This is the negative electrode of one flat-wound roll in a lithium-ion cell; the roll is 144 mm long and 17.5 mm thick, and carries 33 A steadily. It is wound with two separator films, 91 mm wide and 0.012 mm thick, and a cathode 85 mm wide and 0.165 mm thick, which makes 27 turns and holds 2.6 mAh/cm² on each face; graphite must face all of that coating. From the roll's centre, its current leaves upwards between x = −41 and −17 mm to a copper connector 3.1 mm above the separator's edge, welded on while the roll lies open and then folded in, after which the roll can still shift by 0.4 mm; 3,000,000 such electrodes are wound a year.

Graphite has to cover the cathode everywhere, or lithium plates out as metal at the bare spot. The anode therefore makes 28 turns to the cathode's 27, so it lies on both its faces. At 88 mm wide it overhangs the cathode by 1.5 mm at each edge, and its spiral runs 10 mm past each end of the cathode's. The separator still overhangs it by 1.5 mm.

The foil is copper, because aluminium would alloy with lithium at this electrode. It is 0.01 mm thick, with 0.055 mm of graphite on each side. If pressed to about 1.5 g/cm³, that holds 0.0055 × 1.5 × 340 = 2.8 mAh/cm², a little more than the cathode.

Each turn has a bare tab 24 mm wide. The 28 tabs gather into a pack of 24 × 0.28 = 6.7 mm², or 4.9 A/mm² at 33 A. The pack loops 8 mm out and back under the connector. That slack lets the roll fold in after welding and shift without pulling on the weld.

The part in build123d (millimetres):

```python
"""Front anode."""

from collections import namedtuple
from build123d import *

HEIGHT = 102
FLOOR = 1
LID_T = 2
ROOM = 0.4
FLANGE_T = 1.5
BOSS_H = 0.3
FILM = 0.1
PAD_T = 0.5
TURNS, CORE, ROLL_L = 27, 0.4, 144
AL_FOIL, LFP_COAT, CATHODE_W = 0.015, 0.075, 85
CU_FOIL, GRAPHITE_COAT, ANODE_W = 0.01, 0.055, 88
SEPARATOR_T, SEPARATOR_W = 0.012, 91
OVERRUN = 10  # of the anode past each end of the cathode
Strip = namedtuple("Strip", "thick width foil turns short")
SEPARATOR = Strip(SEPARATOR_T, SEPARATOR_W, None, range(TURNS + 3), 0)
ANODE = Strip(CU_FOIL + 2 * GRAPHITE_COAT, ANODE_W, CU_FOIL, range(1, TURNS + 2), 0)
CATHODE = Strip(AL_FOIL + 2 * LFP_COAT, CATHODE_W, AL_FOIL, range(1, TURNS + 1), OVERRUN)
LAYERS = [SEPARATOR, ANODE, SEPARATOR, CATHODE]  # from the inside out
ROLL_T = CORE + 2 * sum(strip.thick * len(strip.turns) for strip in LAYERS)
ROLL_FLAT = ROLL_L - ROLL_T
TAB_X, TAB_W, TAB_GATHER = 29, 24, 0.25  # the tabs draw together to a quarter of their spread
TAB_FOLD, TAB_LOOP = 8, 1.6  # reach and height of the tabs' slack loop
LOWER_T = 1.3
LINK_T = 1.2
SPACER_T = 0.5
Z_CAN = PAD_T + FILM
Z_TOP = Z_CAN + HEIGHT
Z_LID = Z_TOP - LID_T
Z_FLANGE = Z_LID - LOWER_T - BOSS_H
Z_LINK = Z_FLANGE - FLANGE_T - LINK_T
Z_WRAP = Z_CAN + FLOOR + SPACER_T
Z_ROLL = Z_WRAP + FILM


def depths(strip):
    """From the roll's middle to the inner face of each turn of an electrode."""
    layer = LAYERS.index(strip)
    return [CORE / 2 + sum(under.thick for k, under in enumerate(LAYERS) for n in under.turns if (n, k) < (turn, layer))
            for turn in strip.turns]


def first_turn(strip):
    # On the mandrel, an electrode's first turn is a closed lap
    with BuildSketch() as lap:
        SlotCenterToCenter(ROLL_FLAT, 2 * (depths(strip)[0] + strip.thick))
        SlotCenterToCenter(ROLL_FLAT, 2 * depths(strip)[0], mode=Mode.SUBTRACT)
    return lap.sketch


def spiral(strip):
    """The further turns of an electrode, wound flat."""
    x, edges, ends = ROLL_FLAT / 2, [], []
    for face in (0, strip.thick):
        points = [Vector(u * x, v * (y + face)) for y in depths(strip)[1:] for u, v in ((-1, 1), (1, 1), (1, -1), (-1, -1))]
        points[0].X = points[-1].X = strip.short - x
        for n, (a, b) in enumerate(zip(points, points[1:])):
            edges.append(Edge.make_tangent_arc(a, (a.X, 0), b) if n % 2 else Edge.make_line(a, b))
        ends.append((points[0], points[-1]))
    return Face(Wire(edges + [Edge.make_line(*end) for end in zip(*ends)]))


strip = ANODE
tab_x = -TAB_X
side = -1

pack, low = len(strip.turns) * strip.foil, Z_LINK - Z_ROLL - TAB_LOOP
with BuildPart() as foil:
    with BuildSketch(Plane.XY.offset(SEPARATOR_W / 2)):
        add([first_turn(strip), spiral(strip)])
    extrude(amount=strip.width / 2, both=True)
    with BuildSketch(Plane((tab_x, 0, 0), (0, side, 0), (side, 0, 0))):
        with Locations((0, low + TAB_LOOP / 2)):
            SlotOverall(2 * TAB_FOLD, TAB_LOOP)
            SlotOverall(2 * (TAB_FOLD - pack), TAB_LOOP - 2 * pack, mode=Mode.SUBTRACT)
        split(bisect_by=Plane.YZ)
        for depth in depths(strip):
            y = depth + strip.thick / 2
            with BuildLine():
                Polyline((y, strip.width), (y, SEPARATOR_W + ROOM), (y * TAB_GATHER, low + pack / 2))
                offset(amount=strip.foil, side=Side.LEFT, kind=Kind.INTERSECTION)
            make_face()
    extrude(amount=TAB_W / 2, both=True)

result = foil.part
```
